- Clamps a swivelling coolant ball so that it seals at 20 bar and keeps its aim. Datum: ball centre; plus toward the jet.
- Ball: 9 in diameter, spherical in front up to a flat at +3.
- Nipple behind it: male M12 x 1, ending at -1.7; its 13 mm hexagon ends at -9.8.
- A 6 mm tube leaves the ball and tilts 20 degrees every way. This part is slipped over the bent tube.
- The housing beside it ends at -5.8, and lies 10.5 mm from the axis. The front cover goes on from there to +1.2, 12.5 mm from the axis.
- Setters loosen and tighten it from the side, often, with a common spanner.
- Coolant and chips all round.
- 1,000 a year.

Setters handle this piece at every new aim, in coolant, so it is stainless 303, bored and threaded from 14 mm hexagon bar. It is 8 mm long and starts level with the end of the housing, to be reached by a spanner from the side. A common one has a head about 30 mm wide and needs 15 mm beside the axis; the front cover, at 12.5, keeps it off. The cover's designer is therefore asked to cut its edge on this side back by 4 mm. That leaves 16.5 for the spanner, and 2.5 mm of wall outside the cover's screw recesses.

The mouth is a compromise. At 20 degrees the tube's edge stands 2.17 x tan 20 + 3 / cos 20 = 3.98 mm off the axis, so the mouth is 8 mm wide. The ball touches the cone, 20 degrees a side, at 9 x cos 20 = 8.46 mm and so cannot come through.

The M12 x 1 thread is 4.2 long with a relief behind it, leaving 1.6 mm of travel past the nipple's end for tightening. Engagement is only about 3.5 mm, and the wall over the thread is 1 mm at the flats: enough for clamping a small ball, but no place for a long spanner.

The part in OpenSCAD (millimetres):

```openscad
// Nozzle gland. z = 0 is its rear end, 5.8 mm behind the ball's centre; z rises toward the jet.

$fn = 96;

GLAND_AF = 14;
GLAND_CORNERS = 16.2;
GLAND_H = 8;
GLAND_MOUTH = 8;
GLAND_CONE = 20;
GLAND_CHAMFER = 1.3;
SOCKET_D = 9.1;
GLAND_THREAD = [12, 1, 0, 4.2];

function cone_length(large, small, half_angle) = (large - small) / 2 / tan(half_angle);

GLAND_RELIEF = GLAND_THREAD[3] + 1.5;
GLAND_OUT = [
    [GLAND_CORNERS, 0],
    [GLAND_CORNERS, GLAND_H - GLAND_CHAMFER],
    [GLAND_CORNERS - 2 * GLAND_CHAMFER, GLAND_H]
];
GLAND_IN = [
    [GLAND_THREAD[0], 0],
    [GLAND_THREAD[0], GLAND_RELIEF],
    [SOCKET_D, GLAND_RELIEF],
    [SOCKET_D, GLAND_H - cone_length(SOCKET_D, GLAND_MOUTH, GLAND_CONE)],
    [GLAND_MOUTH, GLAND_H]
];

// A round body: its outer contour, less its bore. Contours are [diameter, z].
module turned(outside, inside) {
    points = concat(outside, [for (i = [len(inside) - 1 : -1 : 0]) inside[i]]);
    rotate_extrude()
        polygon([for (p = points) [p[0] / 2, p[1]]]);
}

module hexagon(across) {
    circle(d = across / cos(30), $fn = 6);
}

intersection() {
    turned(GLAND_OUT, GLAND_IN);
    linear_extrude(height = 2 * GLAND_AF, center = true)
        hexagon(GLAND_AF);
}
```
